A travel gearbox on a pallet car is kept from turning by a torque arm, whose bolt passes through a 12 mm lug. This part joins that lug to the chassis and must come off for service. From the bolt's axis, the chassis face is 130 mm away and vertical, and it ends 15 mm above the axis, with its top 12 mm rounded off. It has two M10 threads, 20 and 68 mm below the axis and 38 mm from the lug's arm-side face, in the direction away from the arm. The lug's edge is 76 mm high, from 6 to 82 mm below the axis. Under the drive's torque the arm pushes and pulls square to the chassis face with up to 1.8 kN, 9 mm in front of the lug. The weight of the overhung motor adds a steady pull of about 0.8 kN there, away from the face. The welded chassis may be 4 mm out sideways. Sixty a year.

A flat S355 plate, 70 x 92 x 10 mm with 5 mm corners, is cut by laser complete with its openings, and the lug is welded upright on it.

The plate stands 8 mm past the lug on one side and 8 mm above and below its edge, which leaves room for the weld. The bolts sit on the other side, where a spanner reaches them.

Two level slots, 11 mm wide with 8 mm between end centres, let the foot shift 4 mm either way. The chassis error is taken up there and does not strain the gearbox.

The pull reaches 1.8 + 0.8 = 2.6 kN. With the foot shifted by its 4 mm it acts 9 + 38 + 4 = 51 mm beside the bolts, so the plate bends by 2.6 kN × 51 mm = 133 N·m. Across the slots 92 − 22 = 70 mm of plate remain, with a section modulus of 1170 mm³. That gives 114 MPa, a third of the steel's yield of 355 MPa and acceptable for a pull that comes and goes with every start and stop.

The model, in FreeCAD:

```python
"""Travel lug foot. x counts from the chassis face, y from the lug's arm-side face away from the arm, and z upward from the bolt's axis."""

import FreeCAD as App
import Part
from FreeCAD import Vector

CLEAR = {4: 4.5, 5: 5.5, 6: 6.6, 8: 9, 10: 11, 12: 13.5, 16: 17.5}  # ISO 273 clearance holes
LUG_FOOT_T, LUG_FOOT_Y, LUG_FOOT_Z = 10, (-8, 62), (-90, 2)  # thickness, and the plate's edges along y and z
LUG_BOLTS = [(38, -68), (38, -20)]
LUG_SLOT = 8


def slot(y, z):
    h, r = LUG_SLOT / 2, CLEAR[10] / 2
    a, b = Vector(0, y - h, z - r), Vector(0, y + h, z - r)
    c, d = Vector(0, y + h, z + r), Vector(0, y - h, z + r)
    wire = Part.Wire([
        Part.LineSegment(a, b).toShape(),
        Part.Arc(b, Vector(0, y + h + r, z), c).toShape(),
        Part.LineSegment(c, d).toShape(),
        Part.Arc(d, Vector(0, y - h - r, z), a).toShape(),
    ])
    return Part.Face(wire).extrude(Vector(LUG_FOOT_T, 0, 0))


foot = Part.makeBox(
    LUG_FOOT_T,
    LUG_FOOT_Y[1] - LUG_FOOT_Y[0],
    LUG_FOOT_Z[1] - LUG_FOOT_Z[0],
    Vector(0, LUG_FOOT_Y[0], LUG_FOOT_Z[0]),
)
foot = foot.makeFillet(5, [e for e in foot.Edges if e.BoundBox.XLength > LUG_FOOT_T / 2])
for y, z in LUG_BOLTS:
    foot = foot.cut(slot(y, z))

result = foot
Part.show(result)
```
